Loose line on a drone's winch must never catch the leads that pass above it. Design the cover between them; 150 a year.

The origin is the middle of the spool's axis: x outward, y along the spool, z up. The spool's cheeks have a radius of 21.5 mm. A line guide reaches z = 28.5 at x = -36. A gear turns at y = -47 to -42 about x = -31, z = 13, with a tip radius of 22 mm.

Side plates stand at y = ±50, each with a 3.4 mm hole at x = 17, z = 13. The winch's end wall is 1.5 mm thick; its outer face is at x = 24 and its top at z = 12. The aircraft's underside is at z = 38, and its deck rail runs along y beside the winch, from x = 25 outward and z = 18 up.

Three 2.4 mm leads come up over the end wall, at y = ±2.4 and 32, and must stay put in flight. Forces are only theirs. It is outdoors, and comes off for service.

The cover only has to keep line and leads apart, so a 1.2 mm printed PA12 shell is enough, and its clips cost no extra parts.

From the top of the end wall it slopes in at 45 degrees, which clears the spool's cheeks by 2.8 mm, then runs flat with its top at z = 34. That leaves 4.3 mm over the line guide and 4 mm under the aircraft. It ends at x = -44, beyond the guide's highest point. The gear stands higher than this roof, so the corner over it is cut away. The side plates' tops fall away toward the end wall, so the cover's side walls close the gap under the roof from there to x = -13, where the plates reach it.

A tapping screw through each side plate enters a 7 mm boss. Both screws lie on one line, about which the cover could tip, so two tongues reach down behind the end wall. They stop it late: their gap of 0.1 mm and the screws' play of 0.25 mm in their holes, 6 mm below the screws, let the roof sink 3.1 mm at the line guide, 53 mm away. That sets the roof's height. With its top at z = 31 it would have only 1.3 mm there and would come down on the guide; at z = 34 it still clears it by 1.2 mm.

The gap between the side plates is 100 mm. A print can come out 0.3 mm over, so the cover is 99.6 mm wide and still drops in. The aircraft above and the rail beside it keep it from being drawn out in place, so the winch is lowered first.

Five clips stand on the slope, two for each of the middle leads and one for the third. Their bore is 2.7 mm and their mouth 1.9 mm, so a 2.4 mm lead snaps in and stays.

The part in CadQuery (millimetres):

```python
"""Spool cover. It shuts the spool and the line off from the leads, which snap into clips on its outside. Two tongues behind the winch's end wall limit how far it tips on its screws. Drawn about the aircraft's origin: the spool's axis is at x = 112, z = 234."""

import math
import cadquery as cq

SIDES = (1, -1)
PILOT = 2.3  # for 2.9 mm tapping screws
WINCH_HALF = 50
WINCH_X = (-88, 136)
HOOD_FROM, HOOD_TOP, HOOD_END, HOOD_GEAR_ROOM, HOOD_T, HOOD_SCREW = 246, 268, 68, (98, -39), 1.2, (129, 247)
HOOD_PLAY = 0.2  # to each side plate, as a print can come out 0.3 mm too wide
ARMING_LEAD_Y, COMPASS_LEAD_Y, CLIP_AT, CLIP_LIFT, CLIP_BORE = 2.4, 32, (12, 22), 1.5, 2.7  # clips along its slope

HOOD_SLOPE = cq.Plane(origin=(WINCH_X[1], 0, HOOD_FROM), xDir=(-1, 0, 1), normal=(1, 0, 1))

end, half, inset = WINCH_X[1], WINCH_HALF - HOOD_PLAY, HOOD_T * math.sqrt(2)
knee, under = end - HOOD_TOP + HOOD_FROM, HOOD_TOP - HOOD_T

cover = (
    cq.Workplane("XZ")
    .polyline([(end, HOOD_FROM), (knee, HOOD_TOP), (HOOD_END, HOOD_TOP), (HOOD_END, under), (knee + HOOD_T - inset, under), (end - inset, HOOD_FROM)])
    .close()
    .extrude(half, both=True)
)
gear_room = cq.Workplane("XY", origin=(HOOD_END, -half, under)).box(
    HOOD_GEAR_ROOM[0] - HOOD_END, HOOD_GEAR_ROOM[1] + half, HOOD_T, centered=False
)
cover = cover.cut(gear_room)

for side in SIDES:
    outside = cq.Workplane("XZ", origin=(0, side * half, 0))
    cheek = (
        outside
        .polyline([(end - 1, HOOD_FROM), (knee, HOOD_TOP - 1), (knee - 15, HOOD_TOP - 1), (knee - 15, HOOD_TOP - 8), (HOOD_SCREW[0] - 3, HOOD_FROM)])
        .close()
        .extrude(side * HOOD_T)
    )
    boss = outside.moveTo(*HOOD_SCREW).circle(7 / 2).extrude(side * 9)
    tongue = (
        outside.moveTo(HOOD_SCREW[0], HOOD_FROM - 5)
        .rect(end - 1.6 - HOOD_SCREW[0], 6, centered=False)
        .extrude(side * 9)
    )
    pilot = outside.moveTo(*HOOD_SCREW).circle(PILOT / 2).extrude(side * 9)
    cover = cover.union(cheek).union(boss).union(tongue).cut(pilot)

clip = (
    cq.Workplane("YZ")
    .rect(CLIP_BORE + 1.8, 2 * CLIP_LIFT + 1)
    .extrude(3 / 2, both=True)
    .cut(cq.Workplane("YZ").circle(CLIP_BORE / 2).extrude(3 / 2, both=True))
    .cut(cq.Workplane("XY").box(3, CLIP_BORE - 0.8, 3, centered=(True, True, False)))
)
clips = [*[(at, side * ARMING_LEAD_Y) for at in CLIP_AT for side in SIDES], (CLIP_AT[0], -COMPASS_LEAD_Y)]
cover = cover.union(
    cq.Workplane(HOOD_SLOPE)
    .workplane(offset=CLIP_LIFT)
    .pushPoints(clips)
    .eachpoint(lambda loc: clip.val().moved(loc), True)
)

result = cover
```
